On a folding drone arm, each hinge half is a slit aluminium sleeve on a 40 mm carbon tube. This fastener draws the slit together so that the sleeve grips.

- It crosses two ears beside the tube, 12 mm thick in all, with a 1.5 mm slit between them.
- The near ear has a 4.5 mm clear hole. The far ear is tapped M4 right through.
- Its axis is 30 mm from the tube's axis, and the ears end at 35 mm.
- Wanted: about 2.5 kN of clamping force, set by hand with a common key from one side.
- It must not stand out beyond the far ear.
- Vibration from the rotors, fertiliser mist, daily washing.
- 1,600 a year.

This should be a standard screw, so I buy an ISO 4762 in 304 stainless, M4 × 10. Screws like this are cold headed in huge numbers, and stainless suits the fertiliser mist.

An M4 × 12 is as long as the two ears are thick, so its end would be flush only until the screw is tightened. The sleeve is bored 40.1 mm for the 40 mm tube, so the slit closes by at least π × 0.1 = 0.3 mm, and the end would then stand out by as much beyond the far ear, which the brief forbids. The end of the M4 × 10 stays about 1.7 mm inside.

Less the near ear and the slit, 3.25 mm of thread engages in the aluminium, which is only 0.8 diameters. That is still enough: 2.5 kN on about 0.8 × π × 4 × 3.25 = 33 mm² of thread is 77 MPa in shear, and 6061-T6 bears about 200 MPa.

The cylindrical head is 7 mm across and 4 mm high, and stays 1.5 mm inside the ear's edge. Its 3 mm hexagon socket takes the tightening torque better than the 2.5 mm one of a button head. About 2 N m gives 2 / (0.2 × 0.004) = 2.5 kN, or 285 MPa in the thread. Thread-locker holds it against vibration, since there is no nut.

CAD program (CadQuery, mm):

```python
"""Pinch screw."""

import math
import cadquery as cq

d, length = 4, 10  # ends inside the far ear when the slit closes
key = 3
r, h = 3.5, d

socket = (
    cq.Workplane("XY", origin=(0, 0, h))
    .polygon(6, key / math.cos(math.radians(30)))
    .extrude(-0.55 * h)
)

result = (
    cq.Workplane("XY")
    .circle(r)
    .extrude(h)
    .union(cq.Workplane("XY").circle(d / 2).extrude(-length))
    .cut(socket)
)
```
